A curved machine door turns 75° about a vertical axis under the roof. Its upper part is a cone of 2.5 mm sheet that ends in a level rim, 465 mm in outside radius and 103° long. Your piece joins that rim to the door's pivot pin and holds the rim to its curve.

Take the axis and the rim's plane as zero. The pin is 20 mm across and points up through your piece; its head, 36 mm across and 6 mm thick, sits underneath. Two bolts from the roof bearing end 11 mm above the rim's plane, 45 mm from the axis, and your piece must swing below them.

The door weighs about 60 kg, but rollers at its foot carry that. The pin sees only side force, say 300 N when someone leans on the door. Oil mist reaches everything. We need 24 a year.

A flat plate does both jobs: it ties the pin to the rim and keeps the rim round. I cut it by laser from 5 mm S235, twice the thickness of the door's sheet, and it welds readily to both. No bend is needed.

The plate is a 103° sector of 465 mm radius, so its edge follows the rim's outside all the way. Lying on the rim, it rises 5 mm and passes 6 mm below the bolt ends.

A bare sector would come to a point exactly where the pin sits. A 100 mm disc around the axis, cut in the same blank, leaves 40 mm of plate round the hole and room for the 36 mm head. The hole is 20.2 mm, so the pin slips in from below and stands on the axis for welding. Paint follows the welding.

The part in OpenSCAD (millimetres):

```openscad
// Work door sector. The pivot's axis is x = y = 0; z counts from the floor, so the rim's plane lies at z = 2785.

$fn = 360;

DOOR_TOP_R = 465;
DOOR_Z = [765, 2785];
DOOR_ARC = 103;

// A flat sector about the origin, between two angles
module sector(r, arc) {
    steps = ceil($fn * (arc[1] - arc[0]) / 360);
    polygon(concat(
        [[0, 0]],
        [for (i = [0 : steps])
            let (a = arc[0] + (arc[1] - arc[0]) * i / steps)
            r * [cos(a), sin(a)]]
    ));
}

translate([0, 0, DOOR_Z[1]])
    linear_extrude(height = 5)
        difference() {
            union() {
                sector(DOOR_TOP_R, [-DOOR_ARC, 0]);
                circle(d = 100);
            }
            circle(d = 20.2);
        }
```
